A belt-driven table slides front to back on this bed in a desktop robot. Datum: middle of the axis, in the plane of the rail seats, y to the rear.
- Two size 12 rails, 410 mm long, at x = ±25, with M3 screws at 25 mm pitch. They must lie parallel.
- Belt 15 mm wide, its middle 7.5 mm below the seats, on pulleys 22.5 mm across and 18 mm wide. Motor shaft at y = 185, from below, NEMA 23. Idler at y = -215.5, adjustable, on a bar held at x = ±35.
- Three cross bars, 40 mm wide, 24 mm below the seats at y = -187, -10 and 110.
- End plates at y = -229 and 215.
- Deck plates, 12 mm thick, lie on both sides from x = ±55.2, their tops 2 mm above the seats, and need support.
- Load: 112 N of table and payload, and 100 N of driver push.
- An earth connection and a way for a sensor lead.
- 300 a year.

The section is the same over 444 mm, and 300 a year use 133 m of it, so the bed is a 6063 extrusion, sawn and then milled where rails and motor sit.

The belt runs in a trough 36 mm wide and 18 mm deep between the rails. Shoulders 2 mm high set the rails' outer edges parallel. Side ledges 10 mm wide carry the decks.

Each flank is 37 x 24 mm with a 12 mm square chamber, about 82,000 mm⁴ for both. Over the longest span, 177 mm, 212 N bends it by 212 x 177³/(48 x 69,000 x 82,000) = 0.004 mm.

The motor centres in a bore in the underside, and a 25 mm hole lets its pulley through. A slot in the trough floor clears the idler's pin as it is adjusted. Six counterbored M5 screws hold the bed to the bars. A dowel hole in front and a slot at the rear set it square without forcing it.

The part in build123d (millimetres):

```python
"""Y bed."""

from functools import cache
from math import radians, tan
from build123d import *

PITCH = {3: 0.5, 4: 0.7, 5: 0.8, 6: 1, 8: 1.25}
TAP_DRILL = {3: 2.5, 4: 3.3, 5: 4.2, 6: 5, 8: 6.8}
CLEARANCE = {3: 3.4, 4: 4.5, 5: 5.5, 6: 6.6, 8: 9}  # ISO 273, medium
COUNTERBORE = {3: (6, 3.2), 4: (8, 4.5), 5: (9.5, 5.5), 6: (11, 6.5)}  # diameter and depth, for ISO 4762
LEAD_IN, PRESS = 0.4, 0.02  # a pressed seat is so much under size, and a dowel's other hole so much over
BAR_PIN = (5, 16, 6)
DECK = 130
DECK_T = 12
LEDGE_W, LEDGE_T = 10, 6  # under the deck's edges
BARS_Y = (48, 225, 345)
BED_DOWEL = 24
BED_EARTH_Y = 380
EARTH_ENGAGED = 6.5
RAIL_W = 12
RAIL_PITCH = 25
GAUGE = 25  # from the middle of an axis to each rail
SEATS, SHOULDER = GAUGE + RAIL_W / 2, 2  # the rails lie against these shoulders
MOTOR_HOLE = 47.14 / 2
MOTOR_PILOT = 38.1
AXIS_END = 215
RAIL_HOLES = 17
TROUGH, TROUGH_FLOOR, BED_BACK = 18, -18, -24
PULLEY_TEETH = 20
BELT_PITCH = 3
MM_A_TURN = PULLEY_TEETH * BELT_PITCH
MOTOR_AT, Y_BELT, X_BELT = 185, 861, 810
Y_IDLER_AT, X_IDLER_AT = (MOTOR_AT - (belt - MM_A_TURN) / 2 for belt in (Y_BELT, X_BELT))  # pulley and idler have the same teeth
SENSOR_WAY = (-39, AXIS_END - 6)
Y_MID = 235
Y_SEAT = DECK - SHOULDER
Y_W = 110
Y_END_T = 6
Y_FRONT = Y_END_T - Y_MID
BED_SCREW = 48.5
IDLER_BAR_SLOT = 35
FLIP = Rot(180, 0, 0)


def corners(a, b, at=(0, 0)):
    return [(at[0] + i * a, at[1] + j * b) for i in (-1, 1) for j in (-1, 1)]


def row(count, pitch):
    return [(k - (count - 1) / 2) * pitch for k in range(count)]


def on_y(y, points, way=1):
    return [Location(Plane((x, y, z), (0, 0, 1), (0, way, 0))) for x, z in points]


def on_z(z, points, way=1):
    return [Location(Plane((x, y, z), (1, 0, 0), (0, 0, way))) for x, y in points]


def span(size, mid=0):
    return mid - size / 2, mid + size / 2


def rect(x, y, mode=Mode.ADD, r=0):
    """A rectangle between two x and two y."""
    with Locations((sum(x) / 2, sum(y) / 2)):
        size = abs(x[1] - x[0]), abs(y[1] - y[0])
        RectangleRounded(*size, r, mode=mode) if r else Rectangle(*size, mode=mode)


def twin_rects(x, y, mode=Mode.ADD, r=0):
    """A rectangle and its mirror image across x = 0."""
    for side in (-1, 1):
        rect((side * x[0], side * x[1]), y, mode, r)


def section_along_y(sketch, y0, y1, mode=Mode.ADD):
    """Extrudes a section drawn in (x, z)."""
    extrude(Plane.XZ.offset(-y0) * sketch, y1 - y0, dir=(0, 1, 0), mode=mode)


@cache
def revolved(*profile):
    """A solid about z through (diameter, z) points."""
    with BuildPart() as part:
        with BuildSketch(Plane.XZ):
            Polygon(*[(d / 2, z) for d, z in profile], align=None)
        revolve(axis=Axis.Z)
    return part.part


def rounds(frames, *profile, mode=Mode.ADD):
    """Stands a round feature, given by (diameter, z) from one end to the other, on each frame."""
    feature = revolved((0, profile[0][1]), *profile, *[(0, profile[-1][1])] * bool(profile[-1][0]))
    with Locations(*frames):
        add(feature, mode=mode)


def hole(frames, *profile):
    """A hole by (diameter, depth) points."""
    rounds(frames, *[(d, -depth) for d, depth in profile], mode=Mode.SUBTRACT)


def drilled(frames, d, depth):
    hole(frames, (d, 0), (d, depth))


def counterbored(frames, size, depth):
    d, sunk = COUNTERBORE[size]
    hole(frames, (d, 0), (d, sunk), (CLEARANCE[size], sunk), (CLEARANCE[size], depth))


def point(d, depth):
    """The end of a blind hole, as a 118 degree drill leaves it."""
    return (d, depth), (0, depth + d / 2 / tan(radians(59)))


def tapped(frames, size, engaged):
    """A blind thread for a screw that goes so far in."""
    thread = engaged + 2 * PITCH[size]
    hole(frames, (size, 0), (size, thread), (TAP_DRILL[size], thread), *point(TAP_DRILL[size], thread + 2 * PITCH[size]))


def tapped_through(frames, size, depth):
    drilled(frames, size, depth)


def fitted(frames, d, depth, blind=False):
    """An H7 bore with its lead-in; a blind one is drilled on past the reamer."""
    pilot = round(d) - 0.2
    end = [(pilot, depth), *point(pilot, depth + 0.5)] if blind else []
    hole(frames, (d + 2 * LEAD_IN, 0), (d, LEAD_IN), (d, depth), *end)


def dowel_hole(frames, pin, through=0):
    """The hole that slides over a dowel."""
    d, _, proud = pin
    fitted(frames, d + PRESS, through or proud + 0.5, blind=not through)


def earth_point(frames):
    """For an earth lug's screw; a spot of 14 round it is masked from the anodising."""
    tapped(frames, 4, EARTH_ENGAGED)


def slotted(frames, length, width, depth):
    """Slots that lie along each frame's y."""
    with BuildPart() as cutter:
        with BuildSketch():
            SlotOverall(length, width, rotation=90)
        extrude(amount=-depth)
    with Locations(*frames):
        add(cutter.part, mode=Mode.SUBTRACT)


BED_SCREWS = [(x, y - Y_MID) for x in (-BED_SCREW, BED_SCREW) for y in BARS_Y]
BED_END_SCREWS = [(x, BED_BACK / 2 + 2) for x in (-BED_SCREW, BED_SCREW)]
RAIL_SCREWS = [(x, y) for x in (-GAUGE, GAUGE) for y in row(RAIL_HOLES, RAIL_PITCH)]
MOTOR_SCREWS = corners(MOTOR_HOLE, MOTOR_HOLE)


def belt_axis_holes(idler_at):
    tapped(on_z(0, RAIL_SCREWS), 3, 4.5)
    motor = Pos(0, MOTOR_AT)
    hole([motor * Pos(0, 0, BED_BACK) * FLIP], (MOTOR_PILOT + 0.1 + 2 * LEAD_IN, 0), (MOTOR_PILOT + 0.1, LEAD_IN), (MOTOR_PILOT + 0.1, 2), (25, 2), (25, TROUGH_FLOOR - BED_BACK))
    tapped([motor * frame for frame in on_z(BED_BACK, MOTOR_SCREWS, -1)], 4, 7)
    slotted(on_z(TROUGH_FLOOR, [(0, idler_at)]), 17, 11, TROUGH_FLOOR - BED_BACK)
    drilled(on_z(SHOULDER, [SENSOR_WAY]), 5.5, SHOULDER - BED_BACK)  # for the sensor's lead


BED_SLOT = (9, BAR_PIN[0] + PRESS, BAR_PIN[2] + 0.5)  # the rear dowel only sets the bed square

ledge = DECK - DECK_T - Y_SEAT
with BuildSketch() as section:
    rect(span(Y_W), (BED_BACK, SHOULDER))
    rect(span(Y_W + 2 * LEDGE_W), (ledge - LEDGE_T, ledge))
    rect(span(2 * SEATS), (0, SHOULDER), Mode.SUBTRACT)
    rect(span(2 * TROUGH), (TROUGH_FLOOR, 4), Mode.SUBTRACT, 2)
    twin_rects((30, 42), (TROUGH_FLOOR, -6), Mode.SUBTRACT, 2)
with BuildPart() as part:
    section_along_y(section.sketch, Y_FRONT, AXIS_END)
    belt_axis_holes(Y_IDLER_AT)
    counterbored(on_z(SHOULDER, BED_SCREWS), 5, SHOULDER - BED_BACK)
    tapped_through(on_z(SHOULDER, [(x, Y_IDLER_AT) for x in (-IDLER_BAR_SLOT, IDLER_BAR_SLOT)]), 5, 8)
    tapped(on_y(Y_FRONT, BED_END_SCREWS, -1), 4, 10)
    tapped(on_y(AXIS_END, BED_END_SCREWS), 4, 10)
    dowel_hole(on_z(BED_BACK, [(BED_DOWEL, BARS_Y[0] - Y_MID)], -1), BAR_PIN)
    slotted(on_z(BED_BACK, [(BED_DOWEL, BARS_Y[-1] - Y_MID)], -1), *BED_SLOT)
    earth_point(on_z(BED_BACK, [(BED_SCREW, BED_EARTH_Y - Y_MID)], -1))

result = part.part
```
